This is the top half of a bench controller's housing. Zero is the middle of the face's front edge: x across, y up the face, z outward.

- Lower half: meets it at z = -5, 110 x 93 mm outside, 106 x 89 inside. Pads fill its front corners, 3.3 mm in and 10.3 mm up.
- Four 2.9 mm tapping screws from below at x = ±41, y = 15 and 76. They also clamp the circuit board, whose top is at z = -10.
- Display, 61 x 34 mm, at y = 68, up to z = -1.6.
- Encoder bush, 7 mm, at y = 27.5, up to z = 1.5. The pressed knob leaves free a 14 mm round up to z = 2.
- Four touch springs, 6 mm inside, from the board to z = -3, at x = ±30.5, y = 19 and 34.
- Clear pane, 101 x 80 x 1 mm on 0.2 mm tape, centred at y = 48.5, to lie flush. Pane and tape have an 11.4 mm hole round the encoder.

Spills on the face must stay out. 1,500 a year.

So many seats and posts in one skin call for injection moulding, in ABS, with 1.5° of draft on the outer sides.

A pocket 1.2 mm deep takes tape and pane flush and leaves 1.8 mm of skin for the touch springs to sense through. The display stands in an opening with 0.3 mm round it, which the pane covers.

On the face, the encoder is the one way in for liquid. A rim round its bush, 8 mm inside and 11 mm outside, rises 1.8 mm above the face, so a spill has to climb it under the knob's skirt.

Four posts, 6.2 mm across with 2.35 mm pilots, reach down to the board, so the case screws clamp it too. Hollow seats 5.6 mm across and 2.5 mm long centre the springs. A lip 1.5 mm deep drops inside the lower half with 0.2 mm a side, and is cut away at the front pads.

CAD program (build123d, mm):

```python
"""Upper case."""

from math import radians, tan
from build123d import *

DRAFT = 0.75
CASE = (110, 93)
CASE_R = 5
CASE_WALL = 2
CASE_SEAM = -5
CATCH_AT, CATCH_D, CATCH_DEPTH = (7, -6.5), 2.6, 1.8  # pins that hold the lower half by grooves in its front pads: their centre (y, z) and diameter, and the grooves' depth
PLATE = (101, 80, 1)
PLATE_Y = 48.5
TAPE_T = 0.2
SPILL_RIM = (11, 8, 1.8)
SCREEN_Y = 68
DISPLAY = (61, 34, 5.4)
KNOB_Y = 27.5
KEYS = [(x, y) for x in (-30.5, 30.5) for y in (34, 19)]
MAIN_BOARD_TOP = -10
CASE_SCREWS = [(x, y) for x in (-41, 41) for y in (15, 76)]
CUT = Mode.SUBTRACT


def peg(d, start, end, draft=0.0):
    """A pin along z, d across at its start, that narrows toward its end by the draft."""
    pin = Plane((0, 0, start), z_dir=(0, 0, end - start))
    length = abs(end - start)
    return Solid.make_cone(d / 2, d / 2 - length * tan(radians(draft)), length, pin) if draft else Solid.make_cylinder(d / 2, length, pin)


def slab(size, radius, start, end, draft=DRAFT, centre=(0, 0)):
    """A rounded block along z that narrows from its start toward its end."""
    with BuildPart() as body:
        for z, less in ((start, 0), (end, abs(end - start) * tan(radians(draft)))):
            with BuildSketch(Plane((*centre, z))):
                RectangleRounded(size[0] - 2 * less, size[1] - 2 * less, radius - less)
        loft(ruled=True)
    return body.part


def catch_grooves(wall=0.0, top=CASE_SEAM):
    """The grooves in the lower half's front pads; or, with a wall, the room that the pads take, which is cut from the lip here."""
    y, z = CATCH_AT
    size = (2 * CATCH_DEPTH + 2 * wall, 2 * y + CATCH_D + 1 + 2 * wall)
    return [slab(size, 0.5 + wall, z - CATCH_D / 2 - 0.2 - 4 * wall, top, 0.6 if wall else -1, (side * CASE[0] / 2, 0)) for side in (-1, 1)]


centre, under, lip = (0, CASE[1] / 2), -PLATE[2] - CASE_WALL, CASE_SEAM - 1.5
with BuildPart() as case:
    add(slab([v - 2 * CASE_WALL - 0.4 for v in CASE], CASE_R - CASE_WALL, CASE_SEAM, lip, 3, centre))  # a lip behind the seam
    add(catch_grooves(1.9), mode=CUT)
    add(slab(CASE, CASE_R, CASE_SEAM, 0, 1.5, centre))
    chamfer(case.faces().sort_by(Axis.Z)[-1].edges(), 1.8)
    add(slab([v - 2 * CASE_WALL - 2.5 for v in CASE], CASE_R - CASE_WALL - 1, lip, under, 1.5, centre), mode=CUT)
    add(slab([v + 0.3 for v in PLATE], 1.6, -PLATE[2] - TAPE_T, 1, -1, (0, PLATE_Y)), mode=CUT)
    add(slab([v + 0.6 for v in DISPLAY], 0.5, CASE_SEAM, 0, 0, (0, SCREEN_Y)), mode=CUT)
    with Locations((0, KNOB_Y)):
        add(peg(SPILL_RIM[0], under, SPILL_RIM[2], 1))
        add(peg(SPILL_RIM[1], under, SPILL_RIM[2], 1), mode=CUT)
    with Locations(*KEYS):  # seats for the touch springs
        add(peg(5.6, under, under - 2.5, 1))
        add(peg(3.4, under - 2.5, under, 1), mode=CUT)
    with Locations(*CASE_SCREWS):
        add(peg(6.2, under, MAIN_BOARD_TOP, DRAFT))
        add(peg(2.35, MAIN_BOARD_TOP, under - 0.3), mode=CUT)

result = case.part
```
